A drone's removable battery has a two-part case. This is the lower part. Datum: front end of the case, underside, centreline; mm.

- The upper part meets it 8.1 above the underside. It is 31 wide and 72.4 long, has 1.1 walls, and must be located both ways. The two are welded together by ultrasound.
- Two pouch cells, 28 x 62 x 10 each, lie flat on each other from 7.9 to 69.9 behind the front end.
- A circuit board, 28.2 wide and 1 thick, stands upright with its front face 5.25 behind the front end. Its socket, 12 wide, reaches the front between heights 3.1 and 8.1.
- Plugging in pushes the board back and pulling out drags it forward. It must never press on the cells.
- The case slides, front end first, between guides 31.6 apart, often without the user looking.
- The pack weighs 80 g and is handled and dropped into bags.
- 100,000 a year.

A pushed board must not reach a soft lithium cell. So each side wall has two 1 mm ribs with a 1.2 mm slot between them, and the board stands in it. Push and pull both go into the case. The rear ribs end about half a millimetre before the cells.

The tray is moulded in ABS, which takes knocks in a bag. Its 1.1 mm walls leave 28.8 mm inside for cells 28 mm wide. Outside, 31 mm between guides 31.6 mm apart slides freely. The front narrows by 1.5 mm a side over 2.6 mm, and the lower edges are rounded, so it finds its way in by feel.

A lug in each corner rises 1.4 mm into the upper part and locates it lengthwise and across. The lugs taper so that they enter easily. The notch for the socket is open at the rim and widens toward it, so the mould needs no slide and the board drops in from above.

The lugs only locate the upper part; the weld holds it. On a flat rim, with no energy director, the weld would be weak and uneven, and a dropped pack could open. So a pointed ridge 0.3 mm high and 0.6 mm wide runs along the middle of the rim, all round except at the notch, and melts first. The upper part's rim stays flat.

The model, in build123d:

```python
"""Battery tray. Ribs hold the board both ways, so that plugs don't push it into the cells; a lug in each corner locates the lid.
The origin lies on the centreline, 7.5 behind the front end and 24.4 below the underside; y runs rearward and z up."""

import math
from build123d import *

WALL = 1.1
THIN = 1.0
BOSS_DRAFT = 0.6
SHUT_OFF, INSIDE_R = 3.0, 0.5  # lean of a window's edge, along which cavity and core shut on each other; radius of inside corners
PACK_BOARD_Y = -2.25
PACK_W, PACK_Y, PACK_Z, PACK_SEAM, PACK_NOSE = 15.5, (-7.5, 64.9), (24.4, 47.8), 32.5, (1.5, 2.6)  # half width; the last is the lead-in
PACK_STOP_X = 12.4
PACK_LUG = (1.1, 1.4)  # thickness and height of the lugs that locate the lid
PACK_RIDGE = (0.6, 0.3, 0.06)  # width, height and width at the tip of the ridge that melts in the weld
BOARD_T = 1.0
SIDES = (1, -1)


def prism(points, z0, z1, lean=0.0, inset=0.0, corner=0.0):
    """An outline at z0, drawn in by inset and extruded to z1 with draft."""
    if sum(a[0] * b[1] - a[1] * b[0] for a, b in zip(points, points[1:] + points[:1])) < 0:
        points = points[::-1]
    with BuildPart() as part:
        with BuildSketch(Plane.XY.offset(z0)) as outline:
            Polygon(*points, align=None)
            if inset:
                offset(amount=-inset, kind=Kind.INTERSECTION)
            if corner:
                fillet(outline.vertices(), corner)
        extrude(amount=abs(z1 - z0), dir=(0, 0, z1 - z0), taper=lean)
    return part.part


def block(x0, x1, y0, y1, z0, z1, lean=0.0):
    """A rib or pocket with these sizes at z0, drafted toward z1."""
    grow = abs(z1 - z0) * math.tan(math.radians(lean))
    with BuildPart() as part:
        for z, less in ((z0, 0), (z1, grow)):
            with BuildSketch(Plane.XY.offset(z)):
                with Locations(((x0 + x1) / 2, (y0 + y1) / 2)):
                    Rectangle(abs(x1 - x0) - 2 * less, abs(y1 - y0) - 2 * less)
        loft(ruled=True)
    return part.part


def both_sides(half):
    return half + [(-x, y) for x, y in half[::-1] if x]


def pack_plan(z0, z1, depth, lean=0.0):
    """The outline of the battery case, with its tapered nose, depth under its outer face."""
    (front, rear), (narrow, long) = PACK_Y, PACK_NOSE
    return prism(both_sides([(PACK_W - narrow, front), (PACK_W, front + long), (PACK_W, rear)]), z0, z1, lean, depth, max(1.4 - depth, INSIDE_R + 0.3))


def pack(z0, z1, depth=0.0):
    """Half of the battery case, from its seam to z1, depth under its outer face."""
    with BuildPart() as part:
        add(pack_plan(z0, z1 + math.copysign(depth, z0 - z1), depth, BOSS_DRAFT))
        fillet(part.edges().group_by(Axis.Z)[-1 if z1 > z0 else 0], INSIDE_R + 0.05 if depth else 0.8)
    return part.part


PACK_SOCKET = (6, PACK_SEAM - 5, PACK_SEAM)


def pack_opening(half, z0, z1):
    """The notch for a socket, which widens toward the seam."""
    floor = z1 if z0 == PACK_SEAM else z0
    return block(-half - 0.1, half + 0.1, PACK_Y[0] - 1, PACK_Y[0] + 1.6, floor, PACK_SEAM, -SHUT_OFF)


def board_ribs(y, z0, z1):
    """A rib on each wall, from y rearward."""
    return [block(s * PACK_STOP_X, s * (PACK_W - 0.6), y, y + THIN, z0, z1, -0.5) for s in SIDES]


(front, rear), (thick, high), floor = PACK_Y, PACK_LUG, PACK_Z[0] + 0.5
with BuildPart() as corners:
    add([pack(PACK_SEAM, PACK_Z[0], WALL / 2), pack_plan(PACK_SEAM, PACK_SEAM + high, WALL + 0.03, 3)])
    add([block(-20, 20, front + WALL + thick, rear - WALL - thick, *PACK_Z, -0.5), block(1 - PACK_STOP_X, PACK_STOP_X - 1, front, rear, *PACK_Z, -0.5)], mode=Mode.SUBTRACT)
with BuildPart() as ridge:  # the weld's energy director; it stops just short of the notch, to keep the melt off the socket
    wide, tall, tip = PACK_RIDGE
    lean, half = math.degrees(math.atan((wide - tip) / 2 / tall)), PACK_SOCKET[0] + 1
    add(pack_plan(PACK_SEAM, PACK_SEAM + tall, (WALL - wide) / 2, lean))
    add([pack_plan(PACK_SEAM + tall, PACK_SEAM, (WALL + tip) / 2, lean), block(-half, half, front - 1, front + 2, PACK_SEAM - 1, PACK_SEAM + 1)], mode=Mode.SUBTRACT)
with BuildPart() as part:
    add(pack(PACK_SEAM, PACK_Z[0]))
    add(pack(PACK_SEAM, PACK_Z[0], WALL), mode=Mode.SUBTRACT)
    add([corners.part, *board_ribs(PACK_BOARD_Y - 0.1 - THIN, PACK_SEAM, floor), *board_ribs(PACK_BOARD_Y + BOARD_T + 0.1, PACK_SEAM, floor)])
    add(pack_opening(*PACK_SOCKET), mode=Mode.SUBTRACT)
    add(ridge.part)

result = part.part
```
